A toy robot's left boot is made of two halves that close round the ankle, and this is the outer one. The datum is the tread under the ankle, in the plane where the halves meet: x to the toe, y up, z inward, so this half lies below z = 0. A steel ankle pin, 2 mm across, lies in that plane at y = 22, from x = -8.6 to 5.4. The leg on it fills x = -5.6 to 2.4. Its round end reaches 3.3 mm into this half; above that its outer face runs only 1.5 mm outward of the pin's axis, and must be stopped when the leg leans 3.3° outward. Tapping screws, 2.3 × 8 mm, come from the inner half at (-11.5, 35) and (-13, 11.5), and that half has 4.8 mm sockets round them, 1 mm deep, and 2.6 mm holes at (27, 11) and (11, 33). The sole is a tray, inside from x = -21.3 to 37.3 and 19.5 mm outward, that bears at y = 3.7; its screw, of the same size, comes up at x = 7, z = -15. The boot must stand a pull of 70 N on the sole and look like heavy armour. Make 100,000 a year.

Two halves let the leg and its pin be laid in and shut up without further parts. I mould this one in ABS with 2 mm walls.

Cheeks 1.4 mm thick stand either side of the leg, each with half of the pin's bore, and blocks beyond them shut the pin in. This half takes 35 N of the pull: 35/(2 × 1.4 × 1) = 12.5 MPa under the pin. The end of the window in the boot's top is the ankle's stop, so it leans at the stop's angle.

Bosses 4.6 mm across take the two screws, and their noses enter the other half by 1 mm. Two pegs of 2.4 mm line up the toe and the front of the shin, where there are no screws.

The foot is 19.3 mm wide and drops into the sole's tray. The sole's screw enters at right angles to the mould's opening, so its hole needs the one side core. Toe groove, shin rib and ankle swelling are moulded in, so the armour needs no further pieces.

The part in FreeCAD (millimetres):

```python
"""Left boot outer. boot_half builds it with z outward, as for the right foot; the last step mirrors it, so that it lies below z = 0."""

import math
import FreeCAD as App
import Part
from FreeCAD import Vector

DRAFT = 0.7
PILOT_D = 1.9
BOSS_D = 4.6
BOSS_DRAFT, PIN_DRAFT, LEAD_IN = 0.8, 0.55, 0.3
NOSE = 1.0  # the boss's nose stands in a socket of the well
PEG_D, PEG_L = 2.4, 2.5
BOOT_X, SPLAY, BOOT_WALL = 42.3, 10, 2
FOOT = [(2, -21, 37, 19.3, 3.8), (26, -21, 37, 19.3, 3.8)]
INSTEP = 17, 2.9, 2.5
SHIN = [(8, -20.2, 21, 16.2, 2.6), (24, -19.8, 20.6, 16.4, 2.6), (34, -18.4, 18.4, 15.8, 2.6), (42, -16, 15.2, 14.3, 2.6), (49, -12.4, 11, 11.6, 2.6)]
BOOT_FLOOR, BOOT_TOP = 3.8, 46.3
TOE_GROOVE, GROOVE_W, GROOVE_DEPTH = [(44, 13), (19, 13.8, 6.5), (17.5, 32), (44, 32)], 0.7, 0.5
SHIN_RIB, SHIN_RIB_W, LACES = [(12, 21), (24.2, 21), (16.4, 42.5, 1), (10, 42.5)], 3.4, (28.5, 31, 33.5, 36)
ANKLE_PAD = [(-0.6, -18.8, 19.5, 5, 33), (8, -18.5, 19, 5.6, 32.6), (14, -17.4, 16.5, 7.8, 31.6), (18, -15.4, 10, 11, 29.6), (20.5, -13, 3.5, 13.6, 27.6), (22, -10.5, 0.5, 15.5, 26)]
ROUNDEL_Z = 21.2
ANKLE_UP, ANKLE_RANGE, ANKLE_PIN_L = 22, (-13, 7), 14  # the soles lie flat all through the dance
BOOT_SCREWS, BOOT_PEGS, SOLE_SCREW = [(-11.5, 35), (-13, 11.5)], [(27, 11), (11, 33)], (7, 15)
SOLE = [(39.1, 21.3, 15.5), (-23.1, 21.3, 15.5)]
SOLE_EDGE = 1.6
BOOT_LIFT = (SOLE[0][1] - SOLE_EDGE) * math.sin(math.radians(SPLAY)) + SOLE_EDGE * (1 - math.cos(math.radians(SPLAY)))
BORE_D = 2.12
GUIDE_AT = (26, 64)
LEG_BACK = -5.6
LEG_DEPTH = 8
LEG_W = 8.8
LEG_INSET = 3


def polar(at, length, angle):
    return at[0] + length * math.cos(math.radians(angle)), at[1] + length * math.sin(math.radians(angle))


def bearing(a, b):
    return math.degrees(math.atan2(b[1] - a[1], b[0] - a[0]))


ANKLE_AT = polar((BOOT_X, BOOT_LIFT), ANKLE_UP, 90 + SPLAY)
SHANK_AT = (ANKLE_AT[0] - LEG_INSET, ANKLE_AT[1])


def lean(length, draft):
    return abs(length) * math.tan(math.radians(draft))


def oblong(x0, x1, y0, y1, r=0):
    return [(x0, y0, r), (x1, y0, r), (x1, y1, r), (x0, y1, r)]


def outline(points, inset=0.0, z=0.0):
    """The wire round the corners (x, y) or (x, y, radius), moved inward by inset."""
    if sum(a[0] * b[1] - a[1] * b[0] for a, b in zip(points, points[1:] + points[:1])) < 0:
        points = points[::-1]
    corners = []
    for before, here, after in zip(points[-1:] + points[:-1], points, points[1:] + points[:1]):
        a, b = (Vector(q[0] - p[0], q[1] - p[1], 0).normalize() for p, q in ((before, here), (here, after)))
        turn = math.atan2(a.cross(b).z, a.dot(b))
        inward = Vector(0, 0, 1).cross(a + b).normalize()
        tip = Vector(here[0], here[1], z) + inward * (inset / math.cos(turn / 2))
        r = max(here[2] - math.copysign(1, turn) * inset, 0.1) if here[2:] and here[2] else 0
        run = r * abs(math.tan(turn / 2))
        corners.append((tip - a * run, tip + inward * math.copysign(r / math.cos(turn / 2) - r, turn), tip + b * run))
    edges = []
    for (start, middle, end), following in zip(corners, corners[1:] + corners[:1]):
        if (end - start).Length > 1e-6:
            edges.append(Part.Arc(start, middle, end).toShape())
        edges.append(Part.makeLine(end, following[0]))
    return Part.Wire(edges)


def slab(points, z0, z1, draft=DRAFT, inset=0.0):
    """The outline drawn from z0 to z1, narrowing by the draft."""
    return Part.makeLoft([outline(points, inset, z0), outline(points, inset + lean(z1 - z0, draft), z1)], True, True)


def turned(profile, at=(0, 0, 0), way=(0, 0, 1)):
    """The solid that a profile of (radius, length) sweeps round an axis."""
    at, way = Vector(*at), Vector(*way).normalize()
    seam = Vector(-0.6, 0.8, 0) if way.z else Vector(0, 0, -1)
    points = [at + seam * r + way * h for r, h in [(0, profile[0][1]), *profile, (0, profile[-1][1])]]
    return Part.Face(Part.makePolygon(points + points[:1])).revolve(at, way, 360)


def post(at, d, z0, z1, draft=0.0):
    """A round post or hole, d across at z0, narrowing by the draft."""
    return turned([(d / 2, 0), (d / 2 - lean(z1 - z0, draft), abs(z1 - z0))], (*at, z0), (0, 0, z1 - z0))


def spline(points, start, end):
    """The cubic edge through the points, one unit of parameter apart, with the given derivatives at its ends."""
    sums = [points[0] * 3 + start, *(p * 6 for p in points[1:-1]), points[-1] * 3 - end]
    weights = [2.0] + [4.0] * (len(points) - 2) + [2.0]
    for k in range(1, len(points)):
        sums[k] = sums[k] - sums[k - 1] * (1 / weights[k - 1])
        weights[k] -= 1 / weights[k - 1]
    poles = [sums[-1] * (1 / weights[-1])]
    for k in reversed(range(len(points) - 1)):
        poles = [(sums[k] - poles[0]) * (1 / weights[k]), *poles]
    poles = [points[0], points[0] + start * (1 / 3), *poles[1:-1], points[-1] - end * (1 / 3), points[-1]]
    curve = Part.BSplineCurve()
    curve.buildFromPolesMultsKnots(poles, [4] + [1] * (len(points) - 2) + [4], [float(k) for k in range(len(points))], False, 3)
    return curve.toShape()


def section(x, y0, y1, z0, z1, n, mid, slope, half_only):
    """The outline across X at x: y0 to y1 wide at height mid, z0 to z1 high. n, above and below: 2 an ellipse, 4 nearly square."""
    y, half, edges = (y0 + y1) / 2, (y1 - y0) / 2, []
    for high, power in list(zip((z1 - mid, z0 - mid), n))[:2 - half_only]:
        drop = min(slope * abs(high), 0.6 * half)
        turns = [k * math.pi / 400 for k in range(401)]
        rise = [abs(math.sin(t)) ** (2 / power) if 0 < k < 400 else 0 for k, t in enumerate(turns)]
        fine = [(y + (half - drop * r) * math.copysign(abs(math.cos(t)) ** (2 / power), math.cos(t)), mid + high * r) for t, r in zip(turns, rise)]
        run = [0]
        for a, b in zip(fine, fine[1:]):
            run.append(run[-1] + math.dist(a, b))
        inner = []
        for k in range(1, 12):
            s = run[-1] * k / 12
            i = sum(r <= s for r in run) - 1
            inner.append([p + (q - p) * (s - run[i]) / (run[i + 1] - run[i]) for p, q in zip(fine[i], fine[i + 1])])
        ways = [Vector(0, -drop, way * high).normalize() * (run[-1] / 12) for way in (1, -1)]
        edges.append(spline([Vector(x, *p) for p in (fine[0], *inner, fine[-1])], *ways))
    if half_only:
        edges.append(Part.makeLine(Vector(x, y0, mid), Vector(x, y1, mid)))
    return Part.Wire(edges)


def domed(row, depth, full):
    """Rows that close an end over depth. full, across and in height: 2 an ellipse, 3 fuller."""
    x, y0, y1, z0, z1, above_n, below_n, mid = row
    y, out = (y0 + y1) / 2, []
    for f in (0.12, 0.2, 0.3, 0.4, 0.5, 0.6, 0.7, 0.8, 0.87, 0.93, 0.97, 0.99, 1):
        rise = math.sqrt(1 - f * f)
        fy, fz = ((1 - rise ** n) ** (1 / n) for n in full)
        out.append((x + depth * (1 - rise), y + (y0 - y) * fy, y + (y1 - y) * fy, mid + (z0 - mid) * fz, mid + (z1 - mid) * fz, above_n, below_n, mid))
    return out


def even(rows, count):
    """Rows at even steps, on curves that pass through the given ones and never overshoot them."""
    steps = [math.hypot(b[0] - a[0], max(abs(v - u) for u, v in zip(a[1:5], b[1:5]))) for a, b in zip(rows, rows[1:])]
    rates = [[(v - u) / h for u, v in zip(a, b)] for a, b, h in zip(rows, rows[1:], steps)]
    slopes = [rates[0], *([2 * p * q / (p + q) if p * q > 0 else 0 for p, q in zip(a, b)] for a, b in zip(rates, rates[1:])), rates[-1]]
    out = []
    for i in range(count):
        s, k = i * sum(steps) / (count - 1), 0
        while k < len(steps) - 1 and s > steps[k]:
            s, k = s - steps[k], k + 1
        t, h = s / steps[k], steps[k]
        out.append([(1 + 2 * t) * (1 - t) ** 2 * a + t * (1 - t) ** 2 * h * p + t * t * (3 - 2 * t) * b + t * t * (t - 1) * h * q
                    for a, b, p, q in zip(rows[k], rows[k + 1], slopes[k], slopes[k + 1])])
    return out


def body(rows, turn, wall, end, count, half_only, draft):
    """A smooth solid along X through rows (x, y0, y1, z0, z1, n above, n below, mid), wall inside the skin, then turned into place. end: depth and fullness of a round end."""
    pairs = [(rows[max(k - 1, 0)], rows[min(k + 1, len(rows) - 1)]) for k in range(len(rows))]
    rows = [(r[0], *(r[i] + wall * math.hypot(1, (b[i] - a[i]) / (b[0] - a[0])) * (1 if i % 2 else -1) for i in range(1, 5)), *r[5:]) for r, (a, b) in zip(rows, pairs)]
    if end:
        rows = rows[:-1] + domed((rows[-1][0] - wall, *rows[-1][1:]), wall - end[0], end[1:])[::-1]
    rows = even(rows, count)
    pairs = [(rows[max(k - 1, 0)], rows[min(k + 1, len(rows) - 1)]) for k in range(len(rows))]
    steep = [min(math.hypot(1, max(abs(b[1] - a[1]), abs(b[2] - a[2])) / (b[0] - a[0])), 4) for a, b in pairs]
    sections = [section(*r[:5], r[5:7], r[7], lean(s, draft), half_only) for r, s in zip(rows, steep)]
    loft = Part.makeLoft(sections, True, False, False, 8)
    return loft.transformed(App.Placement(Vector(0, 0, 0), turn).toMatrix())


def hull(rows, wall=0.0, end=None, count=12):
    """Half a body, lofted upward through rows (y, x0, x1, depth, fullness). It starts a little behind the parting plane."""
    rows = [(y, -x1, -x0, -depth, depth, n, n, -0.6) for y, x0, x1, depth, n in rows]
    return body(rows, App.Rotation(Vector(0, 0, 1), 90), wall, end, count, True, 1.5)


def stud(at, d, z0, z1, draft=0.0):
    """A post with a lead-in at its end."""
    length = abs(z1 - z0)
    r = d / 2 - lean(length - LEAD_IN, draft)
    return turned([(d / 2, 0), (r, length - LEAD_IN), (r - LEAD_IN, length)], (*at, z0), (0, 0, z1 - z0))


def mouthed(at, d, z0, z1, draft=0.0):
    """A hole with a lead-in at its mouth."""
    length = abs(z1 - z0)
    return turned([(d / 2 + LEAD_IN * 0.8, 0), (d / 2, LEAD_IN), (d / 2 - lean(length - LEAD_IN, draft), length)], (*at, z0), (0, 0, z1 - z0))


def pilot(at, z0, z1):
    """The hole in which a tapping screw cuts its thread."""
    return mouthed(at, PILOT_D, z0, z1, PIN_DRAFT)


def boss(at, end, depth=40):
    """A screw boss that rises from its end into the shell above."""
    return post(at, BOSS_D, end, end + 45, -BOSS_DRAFT).cut(pilot(at, end, end + depth))


def nose(at):
    return stud(at, BOSS_D - 0.05, 0, -NOSE, BOSS_DRAFT).cut(mouthed(at, PILOT_D + 0.1, -NOSE, 1))


def boot_limit(wall=0.0):
    return slab(oblong(-35, 45, BOOT_FLOOR - 0.2, BOOT_TOP), -0.4 if wall else 0, ROUNDEL_Z - wall, 0.55, wall)


def boot_upper(wall=0.0):
    """The shin and the swelling on the ankle."""
    rows = [(*row, 2, 2, (row[3] + row[4]) / 2) for row in ANKLE_PAD]
    return [hull(SHIN, wall, count=9), body(rows, App.Rotation(Vector(1, 1, 1), -120), wall, None, 8, False, 0)]


def boot_room(wall=BOOT_WALL):
    return hull(FOOT, wall, end=INSTEP, count=16).fuse(boot_upper(wall)).common(boot_limit(wall))


def leg_slot():
    """The window in the boot's top. Its ends stop the ankle."""
    slope = bearing(SHANK_AT, GUIDE_AT) - 90
    reach = LEG_W / 2 - LEG_INSET * math.cos(math.radians(slope)) + 0.03
    slot = slab(oblong(LEG_BACK - 0.3, LEG_BACK + LEG_DEPTH + 0.3, 12, 37), reach, reach - 20, -1)
    place = App.Placement(Vector(0, ANKLE_UP, 0), App.Rotation(Vector(1, 0, 0), ANKLE_RANGE[1] - slope + SPLAY))
    return slot.transformed(place.toMatrix())


def sole_pilot():
    place = App.Placement(Vector(SOLE_SCREW[0], 0, SOLE_SCREW[1]), App.Rotation(Vector(1, 0, 0), -90))
    return pilot((0, 0), BOOT_FLOOR - 1, BOOT_FLOOR + 7.3).transformed(place.toMatrix())


def boot_half():
    cheeks = [slab(oblong(x, x + s * 1.4, ANKLE_UP - 4, ANKLE_UP + 4), -1, 25, -DRAFT) for x, s in ((LEG_BACK - 0.35, -1), (LEG_BACK + LEG_DEPTH + 0.35, 1))]
    pin_ends = [LEG_BACK + LEG_DEPTH / 2 + s * (ANKLE_PIN_L / 2 + 0.15) for s in (-1, 1)]
    cheeks += [slab(oblong(x - 1.8, x + 1.8, ANKLE_UP - 0.6, ANKLE_UP + 0.6), -1, 25, -DRAFT) for x in pin_ends]  # these shut the pin in
    sole_boss = slab(oblong(SOLE_SCREW[0] - BOSS_D / 2, SOLE_SCREW[0] + BOSS_D / 2, 0, BOOT_FLOOR + 8.3), SOLE_SCREW[1] - BOSS_D / 2, 25, -DRAFT)
    (x0, y0), (x1, y1, _) = SHIN_RIB[1:3]
    laces = [post((x0 + (x1 - x0) * (y - y0) / (y1 - y0) - 0.1, y), 1.3, -1, SHIN_RIB_W + 1) for y in LACES]

    shell = hull(FOOT, end=INSTEP, count=16)
    groove = slab(TOE_GROOVE, -1, 22, -0.55).cut([slab(TOE_GROOVE, -2, 23, 0.55, GROOVE_W), hull(FOOT, GROOVE_DEPTH, end=INSTEP, count=16)])
    shell = shell.cut(groove)
    shell = shell.fuse([*boot_upper(), slab(SHIN_RIB, -0.3, SHIN_RIB_W, 14).cut(laces)])
    shell = shell.common(boot_limit())
    inside = [boss(at, -NOSE) for at in BOOT_SCREWS]
    inside += [post(at, PEG_D + 0.4, -1, 30, -BOSS_DRAFT) for at in BOOT_PEGS]
    shell = shell.cut(boot_room().cut([*inside, *cheeks, sole_boss]))
    shell = shell.cut([leg_slot(), sole_pilot(), turned([(BORE_D / 2, x) for x in pin_ends], (0, ANKLE_UP, 0), (1, 0, 0))])
    shell = shell.fuse([nose(at) for at in BOOT_SCREWS] + [stud(at, PEG_D, 0, -PEG_L, PIN_DRAFT) for at in BOOT_PEGS])
    return shell.removeSplitter()


result = boot_half().mirror(Vector(0, 0, 0), Vector(0, 0, 1))
Part.show(result)
```
